- Turns a survey boat's steering shaft from a servo's push rod, and keeps the shaft from dropping out.
- Datum: steering axis, underside of the steering head; the arm points along −x.
- Shaft: 19.9 mm, with a flat notch 9 mm from the axis, from 0.4 to 10.6 mm up.
- Head: 38 mm wide, with a flat face at x −8 under a ledge 11 mm up. It has two M4 threads at y ±14, 5.5 mm up.
- Rod: M4 ball screw from above. The servo's arm is 40 mm and the ratio must be 1:1.
- Stops: two 12 mm posts, 36 mm from the axis and 59.5° either side of the arm, must catch it at 40° of helm.
- Torque 4.9 N m at stall; hanging weight 21 N.
- Wet deck. Make 120 a year.

One piece can key the shaft, clamp it and carry it. A yoke 38 mm wide and 8 mm deep enters the notch, and two screws through 4.5 mm holes pull it towards the head. It meets the shaft at 9 mm, 1 mm short of the head's face, so the clamp force goes into the shaft. The notch's flat is 8.4 mm wide; at 2 kN per screw it resists 4,000 × 4.2 mm = 17 N m, against 4.9.

At 10 mm thick, the yoke fits the notch with 0.2 mm of play, and the shaft hangs on it by the notch's upper shoulder.

The rod's hole is 40 mm out, like the servo's. The arm is 12 mm wide, which makes it meet the posts at 40°. At stall the rod pushes across the arm with 122 N, which bends its root with 122 × 23/240 = 12 MPa. Fillets of 3.5 mm ease that corner. It is milled from 6061 block, drilled from the side for the clamp screws, and anodised.

CAD program (FreeCAD, mm):

```python
"""Tiller. Two screws draw its yoke into the shaft's notch, and the shaft into the head's socket.

z = 0 is the tiller's own underside, 0.5 mm above that of the head.
"""

import math

import FreeCAD as App
import Part
from FreeCAD import Vector

SIDES = (1, -1)
CLEAR = {3: 3.4, 4: 4.5, 5: 5.5, 6: 6.6}  # ISO 273 clearance holes
STOCK_NOTCH = 9
HEAD_R = 19
TILLER_L, TILLER_W, TILLER_T, TILLER_H, TILLER_YOKE = 40, 12, 10, 10.5, 8
CLAMP_SCREW_Y = 14
CLAMP_Z = TILLER_H - TILLER_T / 2


def arc(x, y, radius, start, end):
    """An arc about (x, y), from one angle to the other, in degrees."""
    angles = [math.radians(a) for a in (start, (start + end) / 2, end)]
    return Part.Arc(*[Vector(x + radius * math.cos(a), y + radius * math.sin(a), 0) for a in angles])


def tiller_plan():
    corner_r, root_r = 1, 3.5
    back = -STOCK_NOTCH - TILLER_YOKE
    x0, x1 = back + corner_r, -STOCK_NOTCH - corner_r
    y1 = HEAD_R - corner_r
    root_x, root_y = back - root_r, TILLER_W / 2 + root_r
    arcs = [
        arc(-TILLER_L, 0, TILLER_W / 2, 90, 270),
        arc(root_x, -root_y, root_r, 90, 0),
        arc(x0, -y1, corner_r, 180, 270),
        arc(x1, -y1, corner_r, 270, 360),
        arc(x1, y1, corner_r, 0, 90),
        arc(x0, y1, corner_r, 90, 180),
        arc(root_x, root_y, root_r, 0, -90),
    ]
    edges = []
    for this, following in zip(arcs, arcs[1:] + arcs[:1]):
        edges.append(this.toShape())
        edges.append(Part.LineSegment(this.EndPoint, following.StartPoint).toShape())
    return Part.Face(Part.Wire(edges))


tiller = tiller_plan().extrude(Vector(0, 0, TILLER_T))
tiller = tiller.cut(Part.makeCylinder(4 / 2, TILLER_T, Vector(-TILLER_L, 0, 0)))
for side in SIDES:
    place = Vector(0, side * CLAMP_SCREW_Y, CLAMP_Z + TILLER_T - TILLER_H)
    tiller = tiller.cut(Part.makeCylinder(CLEAR[4] / 2, TILLER_L, place, Vector(-1, 0, 0)))

result = tiller
Part.show(result)
```
